Fuel crosses a 40 mm carburettor throat inside this part and leaves it in the air stream: 25 l/h at 1.7 kPa. Turning it 90 degrees leans the mixture, then shuts the feed. x counts from the throat's centre; 200 a year.

- Housing bores: 8.1 at x −73 to −63; 8.05 from 29, 9 from 32.1, 10 from 41.4 to 56.
- O-rings, 1 mm cord, at 30.3, 39.6 and 52.
- Feed: 3.5 mm hole at 35.5, from the engine side, through a soft saddle. Idle fuel leaves into a 4 mm way that grazes the bore's underside at 43.2.
- A sleeve, 8.0 bore, widening to 8.3 over the last 3 mm, covers the tube behind its mouth, which moves from x 21.5 (shut) to −18.5 (open). The throat's open area is the overlap of two 40 mm circles.
- Control spindle: 7.0 socket from −73.9 to −83.4; 2.5 cross pin at −80, 0.7 off the axis.
- Fuel end: shim 0.5 and 10 mm circlip outside x 56.

Petrol, up to 0.41 bar.

Fuel should follow air at every opening, so the tube has a row of small holes that the sleeve uncovers. Thirty-six of 0.4 mm make 4.5 mm². At 1.7 kPa petrol leaves at 2.2 m/s, and with a discharge factor of 0.7 that is 25 l/h. The holes crowd toward the spindle end, because the overlap of two circles grows slowly at first.

It is turned from C360 brass, which drills cleanly at 0.4 mm, and its lands are ground. The bore is 4 mm, opened to 4.2 mm near both ends for stoppers.

The lands are 7.97, 8.97 and 9.95 mm, so each O-ring meets only its own bore. The middle one, with 0.03 mm of play, carries the cut-off: a notch 3.5 mm wide, cut to 1 mm from the axis, opens into the bore and turns away from the feed 24 degrees before the end. A 30 degree cone ahead of that land pushes the saddle back as the tube goes in.

The part in build123d (millimetres):

```python
"""Spray tube. z is the carburettor's X. The spray holes and the idle port look along +x; the feed notch is turned from there toward -y."""

import math
from build123d import *

ROD_END_X, FUEL_END_X = -73, 56
THROAT_D = 40
FEED_X, FEED_D = 35.5, 3.5  # the housing's feed hole
RING_FITTED = 1.2
SEAL_LEAD_IN = 30  # degrees from the axis, the cone ahead of the feed land
SEAL_SECTION, SEAL_GROOVE_W = 0.825, 1.4  # a cord of 1 is squeezed by 17 %
LEAD_IN = 0.5
PRESS_CHAMFER = 0.3
CROSS_PIN_D = 2.5
TUBE_D = 7.97
TUBE_ID = 4
TUBE_X0, TUBE_X1 = -83, 59
SOCKET_D = 7
SOCKET_PLAY = 0.03
SPRAY_D, SPRAY_COUNT, SPRAY_SPAN, SPRAY_GRADE, SPRAY_STAGGER = 0.4, 36, 38.5, 0.73, 0.5
SPRAY_HOLES = [(round(THROAT_D / 2 - SPRAY_SPAN * (k / SPRAY_COUNT) ** SPRAY_GRADE, 1), SPRAY_STAGGER * (-1) ** k) for k in range(1, SPRAY_COUNT + 1)]
INNER_BORE_D, FEED_BORE_D, IDLE_BORE_D, FEED_PLAY, IDLE_PLAY = 8.05, 9, 10, 0.03, 0.05
TUBE_SEALS = [(INNER_BORE_D, 30.3), (FEED_BORE_D, 39.6), (IDLE_BORE_D, 52)]  # bore, place
SHOULDER_PAST_SEAL = 2.2
TUBE_RELIEF_W = 0.8
TUBE_RELIEF_DEPTH = 0.15
IDLE_PORT_X, IDLE_PORT_D, FEED_NOTCH_W, FEED_NOTCH_FLOOR = 43.9, 2, FEED_D, 1  # the last from the axis
FEED_SHUT = 24  # degrees from the cut-off stop at which the notch's edge meets the feed; at the stop the whole saddle lies on the land
FEED_NOTCH_TURN = 180 - FEED_SHUT - math.degrees(math.asin(FEED_D / FEED_BORE_D) + math.acos(2 * FEED_NOTCH_FLOOR / FEED_BORE_D))  # from the spray holes
SHIM_T, CLIP_T, CLIP_GROOVE_D, CLIP_GROOVE_W = 0.5, 1, 9.6, 1.1  # DIN 988, DIN 471
STOPPER_D, STOPPER_L, STOPPER_IN, STOPPER_WAY_D = 4.2, 5, 10, 4.3  # the inner one passes freely through the stepped end, and is pressed in behind it
DRAG_SEAT_DEPTH = 0.3
SPINDLE_X = ROD_END_X + DRAG_SEAT_DEPTH - RING_FITTED
SPINDLE_PIN_X, SPINDLE_PIN_OFF = -80, 0.7  # the pin lies off the axis, so that the spindle goes on one way only
X = Vector(1, 0, 0)
Z = Vector(0, 0, 1)
UP = (Align.CENTER, Align.CENTER, Align.MIN)


def drill(at, way, *steps, lead_in=0):
    """Cuts a stepped hole into the piece being built; steps are (diameter, depth)."""
    corners, top = [(0, 0), (steps[0][0] / 2 + lead_in, 0)] if lead_in else [(0, 0)], lead_in
    for d, depth in steps:
        corners, top = [*corners, (d / 2, top), (d / 2, depth)], depth
    revolve(Plane(at, z_dir=way) * half_section([*corners, (0, top)]), Axis(at, way), mode=Mode.SUBTRACT)


def groove(z, width, d):
    """Cuts a groove round the turned piece being built, from z upward."""
    revolve(half_section([(d / 2, z), (d, z), (d, z + width), (d / 2, z + width)]), Axis.Z, mode=Mode.SUBTRACT)


def half_section(points):
    """A turned piece's half section, from (radius, z) corners."""
    with BuildSketch(Plane.XZ, mode=Mode.PRIVATE) as section:
        with BuildLine():
            Polyline(points, close=True)
        make_face()
    return section.sketch


FEED_LAND_X, IDLE_LAND_X = (x + SHOULDER_PAST_SEAL for _, x in TUBE_SEALS[:2])
FEED_LAND_D = FEED_BORE_D - FEED_PLAY
FEED_RAMP_L = (FEED_LAND_D - TUBE_D) / 2 / math.tan(math.radians(SEAL_LEAD_IN))  # a cone pushes the saddle back as the tube goes in
TUBE_LANDS = [  # diameter, from, to
    (SOCKET_D - SOCKET_PLAY, TUBE_X0, SPINDLE_X), (TUBE_D, SPINDLE_X, FEED_LAND_X - FEED_RAMP_L), (FEED_LAND_D, FEED_LAND_X, IDLE_LAND_X), (IDLE_BORE_D - IDLE_PLAY, IDLE_LAND_X, TUBE_X1),
]
TUBE_GROOVES = sorted([  # near edge, width, diameter
    *[(x - SEAL_GROOVE_W / 2, SEAL_GROOVE_W, bore - 2 * SEAL_SECTION) for bore, x in TUBE_SEALS],
    *[(x - TUBE_RELIEF_W, TUBE_RELIEF_W, bore - 2 * TUBE_RELIEF_DEPTH) for bore, x in ((SOCKET_D, SPINDLE_X), (FEED_BORE_D, IDLE_LAND_X))],
    (FUEL_END_X + SHIM_T + CLIP_T - CLIP_GROOVE_W, CLIP_GROOVE_W, CLIP_GROOVE_D),
])

with BuildPart() as tube:
    revolve(half_section([(0, TUBE_X0), *[(d / 2, z) for d, *ends in TUBE_LANDS for z in ends], (0, TUBE_X1)]), Axis.Z)
    chamfer([e for e in tube.edges().filter_by(GeomType.CIRCLE) if not TUBE_X0 + 1 < e.center().Z < TUBE_X1 - 1], PRESS_CHAMFER)
    for z, width, d in TUBE_GROOVES:
        groove(z, width, d)
    drill((0, 0, TUBE_X0), Z, (STOPPER_WAY_D, STOPPER_IN), (STOPPER_D, STOPPER_IN + STOPPER_L), (TUBE_ID, TUBE_X1 - TUBE_X0), lead_in=LEAD_IN)
    drill((0, 0, TUBE_X1), -Z, (STOPPER_D, STOPPER_L))
    with Locations(*[Plane((0, y, z), z_dir=X) for z, y in SPRAY_HOLES]):
        Cylinder(SPRAY_D / 2, TUBE_D, align=UP, mode=Mode.SUBTRACT)
    drill((0, 0, IDLE_PORT_X), X, (IDLE_PORT_D, TUBE_D))
    with Locations(Rot(Z=-FEED_NOTCH_TURN) * Pos(FEED_NOTCH_FLOOR, 0, FEED_X)):
        Box(TUBE_D, 2 * TUBE_D, FEED_NOTCH_W, align=(Align.MIN, Align.CENTER, Align.CENTER), mode=Mode.SUBTRACT)
    drill((-TUBE_D, -SPINDLE_PIN_OFF, SPINDLE_PIN_X), X, (CROSS_PIN_D, 2 * TUBE_D))

result = tube.part
```
